- Drives a 60-tooth, module 2 bronze wheel at 75 mm centres. The wheel must not be able to drive it back.
- Stations run along the shaft from the point nearest the wheel's axis, positive toward the drive gear.
- Bearings: two 30203 taper rollers (17 × 40 × 13.25), inner rings against shoulders at −47 and +64.
- Seal: 17 × 30 × 7 from 85 to 92, lip at 88. The +64 bearing is fitted over this track.
- Gear: 15 mm bore, shrunk on from 94 to 117, with a 5 × 5 × 16 key.
- The wheel's tooth roots are fully rounded at 1 mm radius; its throat radius is 13 mm.
- The shaft is screwed in endwise through a 40 mm bore.
- Load: 206 N m at the wheel, held to that by the drive's torque limit; up to 1,670 rpm in oil.
- 400 a year, in a shop without a thread grinder.

A single start on a 30 mm pitch diameter gives a lead angle of atan(2/30) = 3.8°. It locks at rest if friction stays above 0.063, which is to be tested in oil.

The thread is 33.6 mm across, so it passes the 40 mm bore. Its tip stands 0.9 module above pitch, because a full tip would touch the wheel's round roots. Contact spans about 43 mm; the thread is 50 mm long with 2 mm chamfers.

Wheel thrust is 206 / 0.060 = 3.4 kN, and the teeth push the shaft away with 1.25 kN. Together they bend it by about 67 N m, which is 44 MPa at the 25 mm root.

The shaft is turned and threaded from tempered 31CrMoV9. Thread and seal track are nitrided, and the flanks polished since they cannot be ground. Bearing seats are 17.02 mm. The seal track is 16.96 mm, so the bearing slides over it freely. The gear seat is 15.02 mm; between it and the track a short taper leads the seal on.

CAD program (build123d, mm):

```python
"""Worm shaft."""

from math import pi, radians, tan
from build123d import *

FIT = 0.02
GRIP = 0.02


def chamfered(profile):
    """The corners of a profile; a third number breaks its corner by so much."""
    points = []
    for k, (u, v, *edge) in enumerate(profile):
        if edge:
            sides = [Vector(p[0] - u, p[1] - v).normalized() * edge[0] for p in (profile[k - 1], profile[(k + 1) % len(profile)])]
            points += [(u + s.X, v + s.Y) for s in sides]
        else:
            points.append((u, v))
    return points


def half_section(profile, grooves=()):
    """The sketch of a turned piece; a groove is (face radius, root radius, z, width)."""
    with BuildSketch(Plane.XZ) as sketch:
        Polygon(*chamfered(profile), align=None)
        for face, root, z, width in grooves:
            with Locations(((face + root) / 2, z + width / 2)):
                Rectangle(abs(face - root), width, mode=Mode.SUBTRACT)
    return sketch.sketch


def right(x):
    return Plane.YZ.offset(x)


MODULE = 2
WORM_R = 15
LEAD = pi * MODULE
FLANK = tan(radians(20))
WORM_BEARING, LEFT_SHOULDER, RIGHT_SHOULDER = (17, 40, 13.25), -47, 64  # 30203
WORM_SEAL = (17, 30, 7)
LEFT_CUP = LEFT_SHOULDER - WORM_BEARING[2]
RIGHT_CUP = RIGHT_SHOULDER + WORM_BEARING[2]
JOURNAL_R = (WORM_BEARING[0] + GRIP) / 2
THREAD_HALF = 25
NECK_R = 12
GEAR_AT = 94
GEAR_END = 117
GEAR_BORE_R = 7.5
GEAR_KEY = (5, 3, 2.3, 16)
GEAR_KEY_AT = GEAR_END - 10
WORM_TIP_R, WORM_ROOT_R = WORM_R + 0.9 * MODULE, WORM_R - 1.25 * MODULE  # the tip is topped to clear the wheel's round roots
GROOVE_TIP = LEAD / 2 - 2 * (WORM_R - WORM_ROOT_R) * FLANK  # width of the thread's groove at its root
TRACK_R, GEAR_SEAT_R = WORM_SEAL[0] / 2 - FIT, GEAR_BORE_R + GRIP / 2  # the bearing passes freely over the seal's track
WORM = [(0, LEFT_CUP - 1), (JOURNAL_R, LEFT_CUP - 1, 1), (JOURNAL_R, LEFT_SHOULDER), (NECK_R, LEFT_SHOULDER, 0.5), (NECK_R, -THREAD_HALF), (WORM_TIP_R, -THREAD_HALF, 2),
        (WORM_TIP_R, THREAD_HALF, 2), (NECK_R, THREAD_HALF), (NECK_R, RIGHT_SHOULDER, 0.5), (JOURNAL_R, RIGHT_SHOULDER), (JOURNAL_R, RIGHT_CUP), (TRACK_R, RIGHT_CUP + 1),
        (TRACK_R, GEAR_AT - 2), (GEAR_BORE_R + 0.5, GEAR_AT), (GEAR_SEAT_R, GEAR_AT), (GEAR_SEAT_R, GEAR_END, 0.5), (0, GEAR_END)]


def keyseat(key, shaft_r, z):
    """Cuts the seat of a parallel key into the shaft that is being built."""
    extrude(key_outline(key, right(shaft_r - key[1]).location * Pos(0, z)), key[0], mode=Mode.SUBTRACT)


def key_outline(key, place=Location()):
    with BuildSketch(Plane(place)) as sketch:
        SlotOverall(key[3], key[0], rotation=90)
    return sketch.sketch


outer = WORM_TIP_R + 0.2
flare = (outer - WORM_ROOT_R) * FLANK
groove = half_section([(WORM_ROOT_R, -GROOVE_TIP / 2), (outer, -GROOVE_TIP / 2 - flare), (outer, GROOVE_TIP / 2 + flare), (WORM_ROOT_R, GROOVE_TIP / 2)])
turn = sweep(groove, Helix(LEAD, LEAD, WORM_R), is_frenet=True)
with BuildPart() as part:
    revolve(half_section(WORM), Axis.Z)
    for k in range(-5, 6):
        with Locations((0, 0, (k - 0.5) * LEAD)):
            add(turn, mode=Mode.SUBTRACT)
    keyseat(GEAR_KEY, GEAR_BORE_R, GEAR_KEY_AT)

result = part.part
```
